A track wheel needs its outer running ring. Datum z = 0 is the ring's outer face, with z positive outward.

Inside it sits a dished disc, 40 mm across. The disc's edge has a flat back at z -2.6, between radius 19 and 19.7, then a 0.3 mm bevel, and a gate stub up to 0.5 mm may stand out from its rim. From radius 19 the back slopes to z -5.0 at radius 10. Its hub runs on inward, 13.1 mm across at z -5.0 and 12.6 at z -19.5, where another wheel's hub begins. The joint is solvent cement on ABS.

The track's knuckles run at radius 25. Guide horns pass at z -5.5 to -7.1 and reach in to radius 19.2.

Allow for 14.5 N of weight and 8.7 N sideways when the robot skids. The mould opens along the axis, without slides. Quantity: 6,000 a year.

The ring must carry the track, hold the disc and stay out of the guide horns' way. I mould it in ABS, as the cement asks.

The tread is 50 mm across and 4.8 mm wide, which leaves 0.7 mm to the horns. Behind it a thin web slopes inward under the disc, well below the horns' tips, and ends in a long sleeve round the hub. The sleeve stops at z -19.2, 0.3 mm short of the next wheel, so the disc always seats first.

The recess is 41 mm across, which leaves room for the gate's stub. The disc's edge rests on a ledge at z -2.6. Elsewhere the web stays 0.15 mm behind the disc, so only the ledge sets its height.

A groove cored into the back of the tread leaves about 1.6 mm of wall under the running surface, against sink marks. The tread has 1.2° of draft. Its back edge has no room for a gate's stub: 0.5 mm would lift the track, or leave the horns only 0.2 mm. So I put a pin gate on the web's back at radius 14, about 5 mm inside the horns' tips, where a 0.5 mm stub touches nothing and needs no trimming. This takes a three-plate mould, which still opens along the axis and breaks the gate off as it does.

CAD program (build123d, mm):

```python
"""Idler tyre. The black outer wheel."""

import math
from build123d import *

DRAFT, EDGE, COVE = 1.0, 0.3, 0.5
GATE_ROOM = 0.5  # for the stub that a moulding's gate leaves
WALL = 1.8
IDLER_D = 50.0
TYRE_W = 4.8
FACE_D = 40.0
FACE_Z = -0.8
DISH_R = 10.0
DISH_Z = -3.2
MOUTH_D = 9.5
MOULD_PLAY = 0.15
HUB_JOINT_Z = -19.5
IDLER_HUB_R = MOUTH_D / 2 + WALL


def lean(height, degrees=DRAFT):
    """How far a drafted wall moves over its height."""
    return abs(height) * math.tan(math.radians(degrees))


def outline(points, plane=Plane.XY):
    """A closed polygon; a third number on a point rounds that corner."""
    with BuildSketch(plane) as sketch:
        with BuildLine():
            Polyline(*[point[:2] for point in points], close=True)
        make_face()
        for x, y, radius in [point for point in points if len(point) == 3]:
            fillet(corners_near(sketch, (x, y)), radius)
    return sketch.sketch


def turned(points, mode=Mode.ADD):
    """A profile of (radius, z) points revolved about z, in the part that is being built."""
    revolve(outline(points, Plane.XZ), Axis.Z, mode=mode)


def corners_near(sketch, *points):
    return [sketch.vertices().sort_by_distance((x, y, 0))[0] for x, y in points]


def idler_hub(z):
    """The radius of the face's drafted hub, on which the tyre and the back wheel are cemented."""
    return IDLER_HUB_R - lean(z - DISH_Z + WALL)


# The face is cemented onto the ledge in its recess; web and hub lie behind the face
# The pin gate sits on the web's back at radius 14, where its stub clears the guide horns
tread, seat, web, end = IDLER_D / 2, FACE_D / 2 + GATE_ROOM, DISH_Z - WALL - MOULD_PLAY, HUB_JOINT_Z + EDGE
bore, narrow = idler_hub(web) + MOULD_PLAY / 2, idler_hub(end) + MOULD_PLAY / 2
with BuildPart() as tyre:
    turned([(seat + 0.1, 0), (22.0, 0), (22.3, -0.4), (23.0, -0.4), (23.3, 0), (tread - 0.8, 0), (tread - lean(TYRE_W), -0.8), (tread, -TYRE_W),
            (tread - 1.6, -TYRE_W), (tread - 1.7, -2.4, COVE), (seat + 1.4, -2.4, COVE), (seat + 1.3, EDGE - TYRE_W), (seat - 1.3, EDGE - TYRE_W), (DISH_R, web - WALL), (bore + WALL, web - WALL, COVE),
            (narrow + WALL, end), (narrow, end), (bore, web, 1), (DISH_R, web), (seat - 1.5, FACE_Z - WALL - MOULD_PLAY), (seat - 1.5, FACE_Z - WALL), (seat, FACE_Z - WALL)])

result = tyre.part
```
